Design the frame that holds a mirrorless camera in a gimbal and turns with it about the tilt axis. Datum: z is the tilt axis, x across the camera's height, y to the rear.

- Motor end: a hub face at z = −66 with three M3 threads on a 19 mm circle; its 8 mm shaft stands 3 mm proud.
- Free end: a 7.98 mm hollow pin comes down to z = 74. A fixed bracket starts at z = 85.
- Camera: x −33 to 26, y 0 to 27, z −45 to 66; its grip reaches forward to y = −12.9, and its 62 mm lens, centred at (x, z) = (−2, −10), to y = −40; its plug reaches z = −54. It is screwed to a plate on the plane x = −33, which goes in from that side and has M3 holes at y = ±8, z = −62.5 and 77.5.
- A shutter unit's bracket fixes on the plane y = −13 with M2.5 screws at (x, z) = (49.5, 30), (40, 41) and (49.5, 52).
- Swing radius: 70 mm at most from z = −35 to 65, and 55 mm nearer the ends, where the fixed brackets pass behind the frame.
- Camera 0.35 kg, 3 g landings, 0.3 N m from the motor.
- 1,000 a year.

The camera comes in from one side on its own plate, so the frame is a C, and the plate closes it into a ring. I mill it from 6061 plate: the two pivot bores, about 140 mm apart, must lie on one line, which a bent or screwed frame wouldn't give.

It measures 147 × 85 × 26 mm, and its corners stay within 54 mm of the axis. The bars are 5 mm thick. They grow to 7 mm where the plate's M3 screws enter edgewise, which leaves 2 mm of metal on either side of the thread, and at the upper pivot.

The motor end has an 8.1 mm bore over the shaft and three clearance holes. The upper end takes the pin in an 8.0 mm bore, and a grub screw from the front holds it. A lug, 6 mm deep, grows from the far bar to reach the shutter screw at x = 40. Holes of 14 mm take weight out of both ends.

The part in build123d (millimetres):

```python
"""Camera cage."""

import math
from build123d import *

def polar(r, angle):
    return r * math.cos(math.radians(angle)), r * math.sin(math.radians(angle))


def ring(r, count, first=0):
    return [polar(r, first + 360 * k / count) for k in range(count)]


def both_sides(half):
    return [(x, -y) for x, y in half] + half[::-1]


HUB_FACE = 13
HUB_HOLES = ring(9.5, 3)
PILOT_D = 8.1
TILT_DRIVE_Z = -79
CAGE_X, CAGE_Z, CAGE_DEPTH, CAGE_BAR, CAGE_END = (-33, 52), (TILT_DRIVE_Z + HUB_FACE, 81), 26, 5, 7
CAGE_WINDOWS = ((-14, 16, 33), (30,))
CAGE_NOTCH, CAGE_NOTCHES, CAGE_GRUBS = (12, 6), [(-9, CAGE_Z[0] + 4.2), (-9, CAGE_Z[1] - 5.8)], (CAGE_Z[0] + CAGE_BAR / 2, CAGE_Z[1] - CAGE_END / 2)
CAGE_SCREWS = [(y, z) for y in (-8, 8) for z in (CAGE_Z[0] + CAGE_END / 2, CAGE_Z[1] - CAGE_END / 2)]
SHUTTER_SCREWS = [(49.5, 30), (40, 41), (49.5, 52)]


def outline(points, plane=Plane.XY, radius=0, inside=0):
    """A polygon, with a radius on all its corners, or on the inside ones only."""
    if sum(a[0] * b[1] - a[1] * b[0] for a, b in zip(points, points[1:] + points[:1])) < 0:
        points = points[::-1]
    hollow = [b for a, b, c in zip(points[-1:] + points, points, points[1:] + points) if (b[0] - a[0]) * (c[1] - b[1]) < (b[1] - a[1]) * (c[0] - b[0])]
    with BuildSketch(plane) as sketch:
        Polygon(*points, align=None)
        if inside:
            fillet([v for v in sketch.vertices() if any(math.dist((v.X, v.Y), p) < 0.01 for p in hollow)], inside)
        if radius:
            fillet(sketch.vertices(), radius)
    return sketch.sketch


def circles(d, spots=((0, 0),), plane=Plane.XY, bore=0):
    with BuildSketch(plane) as sketch:
        with Locations(*spots):
            Circle(d / 2)
            if bore:
                Circle(bore / 2, mode=Mode.SUBTRACT)
    return sketch.sketch


def panels(w, h, radius, spots=((0, 0),), plane=Plane.XY):
    with BuildSketch(plane) as sketch:
        with Locations(*spots):
            RectangleRounded(w, h, radius) if radius else Rectangle(w, h)
    return sketch.sketch


def level(z):
    return Plane.XY.offset(z)


def front(y):
    """The x-z plane at y; it looks toward -y."""
    return Plane.XZ.offset(-y)


def side(x):
    return Plane.YZ.offset(x)


(left, right), (low, top), bar, face = CAGE_X, CAGE_Z, CAGE_BAR, front(-CAGE_DEPTH / 2)
outside = [(left, low), (right - 8, low), (right, low + 8), (right, top - 8), (right - 8, top), (left, top)]
inside = [(left, top - CAGE_END), (8, top - CAGE_END), (12, top - bar), (right - 10, top - bar), (right - bar, top - 10),
          (right - bar, low + 10), (right - 10, low + bar), (left + 16, low + bar), (left + 12, low + CAGE_END), (left, low + CAGE_END)]
with BuildPart() as cage:
    extrude(outline(outside + inside, Plane.XZ, inside=5.5), CAGE_DEPTH / 2, both=True)
    extrude(circles(8, plane=level(top)), -CAGE_END, mode=Mode.SUBTRACT)
    extrude(circles(14, [(x, 0) for x in CAGE_WINDOWS[0]], level(top)), -CAGE_END, mode=Mode.SUBTRACT)
    extrude(circles(14, [(x, 0) for x in CAGE_WINDOWS[1]], level(low)), bar, mode=Mode.SUBTRACT)
    extrude(circles(PILOT_D, plane=level(low)), bar, mode=Mode.SUBTRACT)
    extrude(circles(3.2, HUB_HOLES, level(low)), bar, mode=Mode.SUBTRACT)
    extrude(circles(3, [(0, z) for z in CAGE_GRUBS], Plane.XZ), CAGE_DEPTH, mode=Mode.SUBTRACT)
    extrude(panels(*CAGE_NOTCH, 2.1, CAGE_NOTCHES, face), -2, mode=Mode.SUBTRACT)
    x, z = SHUTTER_SCREWS[1]
    extrude(outline([(u, z + v) for u, v in both_sides([(x - 4, 4), (right - bar, 4), (right - bar, 11), (right, 11)])], face, inside=5.5), -6)
    extrude(circles(3, CAGE_SCREWS, side(left)), 9, mode=Mode.SUBTRACT)
    extrude(circles(2.5, SHUTTER_SCREWS, face), -7, mode=Mode.SUBTRACT)

result = cage.part
```
